Design the rotating hub between an arm's shoulder bearing and the column that stands on it. Datum: the joint's axis on the fixed plate's near face, z negative toward the column.

A thrust bearing, 40 × 60 × 13, lies between plate and hub, sunk 1 mm into the plate. Its twin lies on the plate's far side, held by a pulley. The pulley's 35 mm spindle comes through the plate's 44.4 mm hole and ends at z = -2.5. Four M4 bolts at radius 11, on the axes, and two 4 mm spring pins at radius 10.5, at 45° and 225°, arrive with it; the pins reach z = -14.

The column's foot rests at z = -22. It has M4 screws at radius 27 on the diagonals, and 4 mm locating pins at (27, 0) and (0, -27).

The hub's rim, at 165°, must press a home switch. The switch's holes are 53.5 mm from the axis; it trips at 9.1 mm from them and bottoms at 8.3. Its lever lies between z = -5 and -1.4.

Peak torque is 6.2 N m, tilting about 10 N m. Make five a year.

Tilting is what this hub mostly feels, so the thrust bearing gets a solid seat. It lies in a pocket 11.1 mm deep with a 10 mm floor, round a 40 mm spigot that centres it. The hub is 84 mm across, and its rim stops 0.9 mm short of the plate so that it never rubs. Only the spigot goes on, 0.8 mm past the plate's near face. There it turns inside the bearing's fixed washer, whose 42 mm bore leaves 1 mm to spare all round.

The spindle's socket is 35.5 mm wide and 0.9 mm deeper than the spindle. The bolts then draw the bearings together before anything else touches. Their nuts sit in hexagonal traps 7 mm deep, open toward the column, and need no spanner.

Threaded inserts take the column's screws. The two locating pins are not opposite each other, so the column fits one way only.

The cam is part of the print. It stands 3 mm proud, at radius 45, which brings it to 8.5 mm from the switch's holes: tripped but not bottomed. Ramps on both sides spare the lever. PETG, pocket up, suits five a year. The cam's underside then juts out 5 mm above the bed, and needs support.

The part in OpenSCAD (millimetres):

```openscad
// Shoulder coupler.

$fn = 96;

LEAD_IN = 0.5;
PRESS = 0.06;
CLEAR_4 = 4.5;
INSERT_L_4 = 6;  // heat-set insert, 1 wider than its thread
SHOULDER_RANGE = [-135, 165];
FLANGE_PIN = [4, 10];  // two spring pins place each flange of the arm, one way round only
TURNTABLE_PINS = [[0, 27], [-27, 0]];
CAM_H = 3;
CAM_DWELL = 6;  // degrees each way
CAM_RAMP = 12;
WASHER_RECESS = 1;
JOINT_BORE = 12;
JOINT_BOLT_R = 11;
JOINT_GAP = 0.9;
JOINT_PIN = [4, 24];
JOINT_PIN_R = 10.5;
JOINT_PIN_TOP = 10;
SHOULDER_RADIAL = 35;  // bore of the radial bearing
SHOULDER_THRUST = [40, 60, 13];
SHOULDER_COUPLER = 22;
SHOULDER_R = 42;
SHOULDER_NUT = 15;
TURNTABLE_BOLT_R = 27;

eps = 0.01;

function polar(r, angle) = [r * cos(angle), r * sin(angle)];
function ring_of(r, count, start = 0) = [for (k = [0 : count - 1]) polar(r, start + 360 * k / count)];
function swapped(spots) = [for (p = spots) [p[1], p[0]]];

module holes(d, lo, hi, spots = [[0, 0]]) {
    for (spot = spots)
        translate([spot[0], spot[1], lo])
            cylinder(d = d, h = hi - lo);
}

// A bore along z with a lead-in at its mouth.
module seat(d, mouth, bottom) {
    way = sign(bottom - mouth);
    rotate_extrude()
        polygon([
            [0, mouth - way * eps],
            [d / 2 + LEAD_IN, mouth - way * eps],
            [d / 2 + LEAD_IN, mouth],
            [d / 2, mouth + way * LEAD_IN],
            [d / 2, bottom],
            [0, bottom]
        ]);
}

// Where the thrust bearing bears on the coupler
thrust_face = WASHER_RECESS - SHOULDER_THRUST[2];

JOINT_PINS = ring_of(JOINT_PIN_R, 2, 45);  // spring pins: they carry the torque from the spindle to the coupler
TURNTABLE_BOLTS = ring_of(TURNTABLE_BOLT_R, 4, 45);

// The home switch's cam: a dwell with a ramp on each side.
module cam(cam_r, cam_angle) {
    translate([0, 0, -17])
        linear_extrude(17 - JOINT_GAP)
            polygon(concat(
                [polar(cam_r - 0.5, cam_angle - CAM_DWELL - CAM_RAMP)],
                [for (a = [-CAM_DWELL : CAM_DWELL]) polar(cam_r + CAM_H, cam_angle + a)],
                [polar(cam_r - 0.5, cam_angle + CAM_DWELL + CAM_RAMP)]
            ));
}

// Spigot for the thrust bearing.
module spigot() {
    r = (SHOULDER_THRUST[0] + PRESS) / 2;
    rotate_extrude($fn = 192)
        polygon([
            [0, thrust_face - eps],
            [r, thrust_face - eps],
            [r, 0.3],
            [r - LEAD_IN, 0.8],
            [0, 0.8]
        ]);
}

module nut_traps() {
    for (k = [0 : 3])
        rotate(90 * k)
            translate([JOINT_BOLT_R, 0, -SHOULDER_COUPLER - eps])
                rotate(30)
                    cylinder(r = 7.2 / sqrt(3), h = SHOULDER_COUPLER - SHOULDER_NUT + eps, $fn = 6);
}

module coupler() {
    bottom = -SHOULDER_COUPLER;

    difference() {
        union() {
            difference() {
                union() {
                    translate([0, 0, bottom])
                        cylinder(r = SHOULDER_R, h = SHOULDER_COUPLER - JOINT_GAP, $fn = 240);
                    cam(SHOULDER_R, SHOULDER_RANGE[1]);
                }
                holes(SHOULDER_THRUST[1] + 0.8, thrust_face, 0, $fn = 192);
            }
            spigot();
        }

        // clear of the spindle's end, so that the bolts preload the thrust bearings
        seat(SHOULDER_RADIAL + 0.5, 0.8, -3.4, $fn = 192);
        holes(JOINT_PIN[0], JOINT_PIN_TOP - JOINT_PIN[1] - 1, 0, JOINT_PINS);
        holes(JOINT_BORE, bottom - eps, 0);
        holes(CLEAR_4, bottom - eps, 0, ring_of(JOINT_BOLT_R, 4));
        nut_traps();

        // heat-set inserts for the turntable's bolts
        holes(4 + 1, bottom - eps, bottom + INSERT_L_4 + 1, TURNTABLE_BOLTS);

        // one half of each flange pin
        for (place = swapped(TURNTABLE_PINS))
            translate(place)
                seat(FLANGE_PIN[0], bottom, bottom + (FLANGE_PIN[1] + 1) / 2);
    }
}

coupler();
```
